A crawler's mast stands on a 6 mm deck that is too thin to hold it. Design the piece under the deck that passes the mast's load to the frame.

Datum: x from the vehicle's middle to the left, y to the rear, heights from the deck's underside. A 25 mm square rail runs fore and aft just under the deck, with its outer face at x = 113.5 and M8 threads in that face at y = 180 and 220, 12.5 mm down. The rear cross member's front face is at y = 284 and takes an M8 screw from behind at x = 137, also 12.5 mm down. The mast's foot has two M8 threads facing down at x = 124, y = 243 and 269.

Leads rise through the deck ahead of y = 157, and the deck ends at x = 152. Someone may pull the mast with 200 N in any direction, 630 mm above the deck. Sea water; twelve a year.

The pull makes a moment of 200 N x 0.63 m = 126 N m at the deck. A solid block in the corner between rail and cross member takes it to both, and the deck is only clamped between block and foot.

Sawn 6061-T6 flat bar, 35 x 25 mm and 118 mm long, needs only drilling and tapping in a jig. The 25 mm matches the rail's depth, so the block lies flush under the deck. It starts at y = 166, behind the leads.

Two 8.5 mm holes cross it to the rail's threads, and two upright ones take the foot's screws from below. The M8 thread in its rear end is 22 mm deep and would run into the rear foot hole if both lay on one line. At x = 137 it passes with almost 5 mm of metal between them. Hard anodising protects it from the sea.

The part in FreeCAD (millimetres):

```python
"""Mast gusset."""

import FreeCAD as App
import Part
from FreeCAD import Vector

CROSS_Y = 290
CROSS_T = 12
CROSS_IN = CROSS_Y - CROSS_T / 2
BEAM = 25
BEAM_X = 101
MAST_X = 124
MAST_Y = 256
FOOT_PITCH = 26
GUSSET_W, GUSSET_FRONT, GUSSET_SCREW_YS, GUSSET_END_X = 35, 166, (180, 220), 137
GUSSET_X = BEAM_X + (BEAM + GUSSET_W) / 2
COARSE = {3: 0.5, 4: 0.7, 5: 0.8, 6: 1, 8: 1.25, 10: 1.5, 12: 1.75}
M8_DEPTH = 22


def drill(shape, points, into, d, depth):
    return shape.cut([Part.makeCylinder(d / 2, depth, p, into) for p in points])


def tap(shape, points, into, d, depth):
    """Blind threads, drilled two pitches deeper."""
    shape = drill(shape, points, into, d, depth)
    return drill(shape, points, into, round(d - COARSE[d] + 0.01, 1), depth + 2 * COARSE[d])


FOOT_HOLES = [(MAST_X, MAST_Y + s * FOOT_PITCH / 2) for s in (-1, 1)]


def make_mast_gusset():
    """It fills the corner of rail and rear cross member under the mast's foot, so that the deck takes none of the mast's bending.
    Here x = 0 is the block's own middle, 131 mm left of the vehicle's, and z = 0 its half depth, 12.5 mm below the deck's underside; y is the vehicle's."""
    gusset = Part.makeBox(GUSSET_W, CROSS_IN - GUSSET_FRONT, BEAM, Vector(-GUSSET_W / 2, GUSSET_FRONT, -BEAM / 2))
    gusset = drill(gusset, [Vector(x - GUSSET_X, y, BEAM / 2) for x, y in FOOT_HOLES], Vector(0, 0, -1), 8.5, BEAM)
    gusset = drill(gusset, [Vector(GUSSET_W / 2, y, 0) for y in GUSSET_SCREW_YS], Vector(-1, 0, 0), 8.5, GUSSET_W)
    return tap(gusset, [Vector(GUSSET_END_X - GUSSET_X, CROSS_IN, 0)], Vector(0, -1, 0), 8, M8_DEPTH)


result = make_mast_gusset()
Part.show(result)
```
